A robot's waist turns in a crossed roller bearing, 400 mm outside, that sits in a cast base. We need the part that holds its outer ring down and passes on the blow of the end stop.

Datum: waist axis and the bearing's top face.
- The base casting ends 0.3 below the datum. It has M8 threads every 30° on a 452 circle, except at the front.
- At the front, 230 from the axis, it has two M12 threads at ±20 and a 16 mm dowel between them.
- A stop block stands on this part, 65 wide, from 216 to 246 in front of the axis.
- The rotating neck is 366 in diameter here and widens 18 above the datum.
- Tipping moment 3.9 kN m at peak. The stop takes up to 45 kN sideways, 43 above the datum.
- Dusty factory air; 400 a year.

The ring must press on the bearing before it meets the casting, so it is flat and starts 0.3 mm clear of the casting. As the screws are tightened, it tips until its outer edge rests on the casting, and holds the bearing down as a lever. It is laser-cut from S235 plate and ground, because plate as cut is not flat enough to press the bearing evenly.

The 384 mm hole leaves 8 mm of ring over the bearing and 9 mm of air round the neck. At 14.5 mm thick it stays 3.5 mm under the widening neck. The M8 heads are sunk 8.5 mm, so nothing stands up into that gap, and 6 mm of steel remains under them. At peak tipping the bearing lifts with up to 4 × 3,900 / (11 × 0.4) = 3.55 kN for each of the eleven screws. The ring's outer edge is 41 mm from the bearing and 15 mm from the screws, so the most loaded screw sees about 3.55 × 41 / 15 = 9.7 kN. An M8 of class 12.9 is tightened to about 29 kN, so the ring stays down.

A tab at the front reaches 250 mm from the axis, so that the whole stop block has steel under it. The dowel hole is reamed. If the ring alone took the 45 kN there, it would bear 45,000 / (16 × 14.5) = 194 MPa, below S235's yield.

The part in FreeCAD (millimetres):

```python
"""Outer clamp ring."""

import math
import FreeCAD as App
import Part
from FreeCAD import Vector

CLEAR = {8: 9, 12: 13.5}
COUNTERBORE = {8: 15}
WAIST_BEARING_OUTSIDE = 400


def polar(radius, angle):
    return radius * math.cos(math.radians(angle)), radius * math.sin(math.radians(angle))


def bolt_circle(diameter, count, first=0, at=(0, 0)):
    return [(at[0] + x, at[1] + y) for x, y in (polar(diameter / 2, first + 360 * k / count) for k in range(count))]


def both_sides(*points):
    return [(side * x, y) for x, y in points for side in (1, -1)]


def disc(d, z0, z1, at=(0, 0)):
    return Part.makeCylinder(d / 2, z1 - z0, Vector(*at, z0))


BASE_RING = 486
CLAMP_THICK = 14.5
CLAMP_HOLES = bolt_circle(452, 12, -90)[1:]
CLAMP_SUNK = 8.5
STOP_OUT = 230
STOP_PIN = 16
STOP_HOLES = both_sides((20, -STOP_OUT))
CLAMP_RADIUS, CLAMP_TAB = BASE_RING / 2 - 2, (-41, -250, 5)  # the tab lies under the stop block

tab_x, tab_y, tab_radius = CLAMP_TAB
start = Vector(*polar(CLAMP_RADIUS, -80), 0)
end = Vector(*polar(CLAMP_RADIUS, 260), 0)
left, right = Vector(tab_x, tab_y, 0), Vector(-tab_x, tab_y, 0)
outline = Part.Wire([
    Part.Arc(start, Vector(0, CLAMP_RADIUS, 0), end).toShape(),
    Part.LineSegment(end, left).toShape(),
    Part.LineSegment(left, right).toShape(),
    Part.LineSegment(right, start).toShape(),
])
clamp = Part.Face(outline).extrude(Vector(0, 0, CLAMP_THICK))

# Upright edges at the two corners of the tab
tab_corners = [e for e in clamp.Edges
               if abs(abs(e.CenterOfMass.x) - abs(tab_x)) < 0.01 and abs(e.CenterOfMass.y - tab_y) < 0.01]
clamp = clamp.makeFillet(tab_radius, tab_corners)

cutters = [disc(WAIST_BEARING_OUTSIDE - 16, -1, CLAMP_THICK + 1)]
for at in CLAMP_HOLES:
    cutters.append(disc(CLEAR[8], -1, CLAMP_THICK + 1, at))
    cutters.append(disc(COUNTERBORE[8], CLAMP_THICK - CLAMP_SUNK, CLAMP_THICK + 1, at))
for at in STOP_HOLES:
    cutters.append(disc(CLEAR[12], -1, CLAMP_THICK + 1, at))
cutters.append(disc(STOP_PIN, -1, CLAMP_THICK + 1, (0, -STOP_OUT)))

for cutter in cutters:
    clamp = clamp.cut(cutter)

result = clamp.removeSplitter()
Part.show(result)
```
